A boring machine's hollow right leg houses the switchgear. This wall parts it from the air valve compartment. Depths are from the front of the table frame, heights from the floor.
- It stands on foot plates at 5 mm, carries the table frame at 730 mm and ends 680 mm back. The leg's front cover follows an arc that bows 95 mm forward at mid-height.
- The switchgear panel, about 7 kg, hangs on four standoffs, welded to this wall at depths 140 and 546 mm, heights 134 and 610 mm.
- Two M6 earth studs are welded to it at depth 590 mm: one on the switchgear side at height 95 mm, one on the valve side at height 350 mm.
- M20 glands: depth 625, heights 215, 255 and 295 mm; depth 150, height 45 mm.
- The console's cables enter through a 112 x 136 mm gland plate centred at depth 74, height 460 mm. Its M5 screws, 94 x 118 mm apart, go in from the valve side.
- The machine weighs 320 kg at most; people leaning add 500 N.
- Wood dust is everywhere. 300 a year.

This wall has to carry load, hold the switchgear and let cables through without letting dust in. I cut it by laser from 2.5 mm S235 sheet, weld it into the leg and powder coat it. It needs no folds, because the leg's other walls are welded along its edges and stiffen it. The earth studs and all threads are masked before coating, since paint would insulate the studs and clog the threads.

Strength is not the issue. If this one plate carried the whole machine and a leaning person on just 100 mm of its edge, it would see (320 × 9.81 + 500) / (100 × 2.5) = 15 MPa.

The four gland holes are 20.5 mm, so an M20 thread passes and the gland seals on flat sheet. The console's opening is 76 x 100 mm with 10 mm corners, which leaves the gland plate an 18 mm lap all round. Its four screw holes are 6.4 mm, for self-clinching M5 nuts: a thread cut in 2.5 mm sheet would have only three turns.

CAD program (CadQuery, mm):

```python
"""Right inner plate."""

import cadquery as cq

PASS_PLAY = 0.5
BASE_D = 680
BASE_H = 730
LEG_BOW = 95
LEG_T = 2.5
FOOT_T = 5
ENTRY_W, ENTRY_H, ENTRY_R, ENTRY_LAP, ENTRY_AT = 76, 100, 10, 18, (74, 460)  # gland plate for the console loom
ENTRY_SCREWS = [(i * (ENTRY_W + ENTRY_LAP) / 2, j * (ENTRY_H + ENTRY_LAP) / 2) for i in (-1, 1) for j in (-1, 1)]
GLAND_THREAD = 20
REAR_PASSES, PEDAL_PASS = [(625, z) for z in (255, 295, 215)], (150, 45)  # left motor, right motor, control cable
CLINCH_HOLE = 6.4  # for self-clinching nuts M5


def leg_side():
    """The wall's outline, with its bowed front edge."""
    return (
        cq.Workplane("YZ")
        .moveTo(0, FOOT_T)
        .lineTo(BASE_D, FOOT_T)
        .lineTo(BASE_D, BASE_H)
        .lineTo(0, BASE_H)
        .threePointArc((-LEG_BOW, (BASE_H + FOOT_T) / 2), (0, FOOT_T))
        .close()
    )


entry = (
    cq.Workplane("YZ")
    .center(*ENTRY_AT)
    .rect(ENTRY_W, ENTRY_H)
    .extrude(LEG_T)
    .edges("|X")
    .fillet(ENTRY_R)
)

result = (
    leg_side()
    .extrude(LEG_T)
    .cut(entry)
    .pushPoints([(ENTRY_AT[0] + y, ENTRY_AT[1] + z) for y, z in ENTRY_SCREWS])
    .circle(CLINCH_HOLE / 2)
    .cutBlind(LEG_T)
    .pushPoints([*REAR_PASSES, PEDAL_PASS])
    .circle((GLAND_THREAD + PASS_PLAY) / 2)
    .cutBlind(LEG_T)
)
```
